- Job: holds a fixed shaft that carries a sprung measuring arm. Turning the shaft sets the spring, then it is locked.
- Datum: the floor surface, midway between two M5 threads at X ±19 mm.
- Shaft: 15.97 mm in diameter, level, along Y, its axis 34 mm above the floor at X 0.
- Torque on the locked shaft: up to 1.35 N m. The arm adds a downward load of up to 20 N, about 65 mm in front of the support.
- The shaft slides in from the front; the lock is worked from the right with a hex key.
- The shaft must not be marked, since it is set again in service.
- Dry indoor use; 400 a year.

A set screw would lock the shaft but dent it, so I use a split clamp. The block is milled from 6061-T6: profile and bore are cut with it lying flat, so the bore stays square to the sides and parallel to the foot.

The foot is 48 x 8 mm with 5.5 mm holes for the floor screws. From it a block 25 mm wide and 16 mm thick rises to 52 mm above the floor; its width leaves 2.2 mm between each M5 head and the block. No cutter can leave the two inside corners between foot and block sharp with the block lying flat, so they have a radius of 2 mm, for a 4 mm cutter; a larger one would run under the screw heads.

A 1.2 mm slit runs from the 16 mm bore to the top. An M4 screw crosses it 46 mm up, with its head sunk 5 mm on the right and its thread in the left jaw. With 2 kN of squeeze and friction of 0.15 the clamp holds roughly 2 × 2,000 × 0.15 × 0.008 = 4.8 N m, over three times the need. Chamfers of 0.5 mm lead the shaft in.

CAD program (build123d, mm):

```python
"""Shaft support."""

from build123d import *

UP = (Align.CENTER, Align.CENTER, Align.MIN)
CLEARANCE = {3: 3.4, 4: 4.5, 5: 5.5, 6: 6.6, 18: 18.5}
PIVOT_H = 34
SUPPORT_FOOT_L, SUPPORT_FOOT_H, SUPPORT_W, SUPPORT_H, SUPPORT_T = 48, 8, 25, 52, 16
SUPPORT_HOLES = (-19, 19)
SUPPORT_ROOT_R = 2  # left by a 4 mm cutter; it ends short of the M5 heads
SLIT_W, CLAMP_H, CLAMP_SINK_D, CLAMP_SINK = 1.2, 46, 8, 5
LEAD_IN = 0.5
SHAFT_D = 16


def circles(builder, diameter):
    """The round edges of that diameter."""
    return builder.edges().filter_by(GeomType.CIRCLE).filter_by(lambda e: abs(2 * e.radius - diameter) < 1e-3)


with BuildPart() as support:
    with BuildSketch(Plane.XZ):
        Rectangle(SUPPORT_FOOT_L, SUPPORT_FOOT_H, align=(Align.CENTER, Align.MIN))
        Rectangle(SUPPORT_W, SUPPORT_H, align=(Align.CENTER, Align.MIN))
        with Locations((0, PIVOT_H)):
            Circle(SHAFT_D / 2, mode=Mode.SUBTRACT)
    extrude(amount=SUPPORT_T / 2, both=True)
    # Of the four edges at the foot's top, the inner two are the corners with the block
    fillet(support.edges().filter_by(Axis.Y).group_by(Axis.Z)[1].sort_by(Axis.X)[1:3], SUPPORT_ROOT_R)
    chamfer(circles(support, SHAFT_D), LEAD_IN)
    with Locations((0, 0, PIVOT_H)):
        Box(SLIT_W, SUPPORT_T, SUPPORT_H, align=UP, mode=Mode.SUBTRACT)
    with Locations(Plane.YZ.offset(SUPPORT_W / 2)), Locations((0, CLAMP_H)):
        CounterBoreHole(CLEARANCE[4] / 2, CLAMP_SINK_D / 2, CLAMP_SINK, SUPPORT_W / 2)
        Hole(4 / 2)
    with Locations(*[(x, 0, SUPPORT_FOOT_H) for x in SUPPORT_HOLES]):
        Hole(CLEARANCE[5] / 2)

result = support.part
```
